A radio-controlled crawler can be given an anti-roll bar at its rear axle. This part holds one end of the bar to the side of the frame. The truck is sold without the bar.

- Frame: a flat upright side face with an M3 screw position, which is the datum. The flat reaches only 3.5 mm above and below the datum. Above that the side plate ends, and below it the face leans outward.
- Bar: its pivot lies 5 mm behind and 16.5 mm above the datum, across the vehicle, and needs a 3 mm hole. Between the two sides, the speed controller stands in the bar's line, from 12.5 mm in front of the pivot to 25.5 mm behind it.
- Load: none in the truck as sold, only knocks from stones and handling.
- Environment: mud, water and grit.
- One is needed on the left and one on the right, 8,000 a year in all. A single shape for both sides is wanted.

With no bar fitted, the holder only has to put a hole in the right place and survive knocks. A flat strap does that. At 8,000 a year it is moulded in PA6-GF30, which does not rust.

The strap is 3 mm thick, with a 3.2 mm screw hole and a 3 mm bar hole 17.2 mm apart. Its ends are round, with radii of 3.3 and 4.6 mm, which leaves 1.7 mm of wall round the screw and 3.1 mm round the bar. A slot 2.4 mm wide lies between the holes, with about 2.6 mm of material on each side.

The lower end is the smaller one so that it lies flat. It stops 0.2 mm short of the end of the frame's flat. With a radius of 3.8 mm it would reach 0.3 mm past the flat and ride up about 0.2 mm on the leaning face.

The mould parts at mid-thickness and both faces are alike, so the same piece fits left and right. One screw holds it by friction alone. A stiff bar could turn it, which I accept while none is fitted.

Nor can a straight bar yet run from one holder to the other. The speed controller is in its way, and the windows in the frame's rails leave 1.1 mm above the bar's axis, where a 3 mm bar needs 1.5 mm. I ask for two changes before a bar is offered. The designer of the controller's tray is asked to set the controller at least 15 mm further back, on a longer tray, and to lead the motor's plugs clear of it. The rails' designer is asked to raise the upper edge of each window by 1 mm.

The part in CadQuery (millimetres):

```python
"""Sway bar holder, in the vehicle's coordinates: x forward, z up. The screw position is at x = -68, z = 129.5, and y = 0 is the strap's mid-thickness."""

import math
import cadquery as cq

DRAFT = 1
CLEAR = 3.2
RAIL_HOLE_Z = 129.5
REAR_LUGS = (-52, -68)


def polar(r, degrees, about=(0, 0)):
    return about[0] + r * math.cos(math.radians(degrees)), about[1] + r * math.sin(math.radians(degrees))


def belt(a, b):
    """The outline of a belt round two circles (x, z, r)."""
    along = math.degrees(math.atan2(b[1] - a[1], b[0] - a[0]))
    lean = math.degrees(math.acos((a[2] - b[2]) / math.dist(a[:2], b[:2])))
    return (
        cq.Workplane("XZ")
        .moveTo(*polar(a[2], along + lean, a))
        .threePointArc(polar(a[2], along + 180, a), polar(a[2], along - lean, a))
        .lineTo(*polar(b[2], along - lean, b))
        .threePointArc(polar(b[2], along, b), polar(b[2], along + lean, b))
        .close()
    )


# The lower end stays on the frame's flat, which reaches 3.5 below the screw
holder = belt((REAR_LUGS[1], RAIL_HOLE_Z, 3.3), (-73, 146, 4.6)).extrude(1.5, both=True, taper=DRAFT)
holder = holder.cut(
    cq.Workplane("XZ").moveTo(REAR_LUGS[1], RAIL_HOLE_Z).circle(CLEAR / 2).extrude(30, both=True)
)
holder = holder.cut(cq.Workplane("XZ").moveTo(-73, 146).circle(3 / 2).extrude(30, both=True))
holder = holder.cut(belt((-69.8, 135.5, 1.2), (-71.2, 140, 1.2)).extrude(2, both=True))

result = holder
```
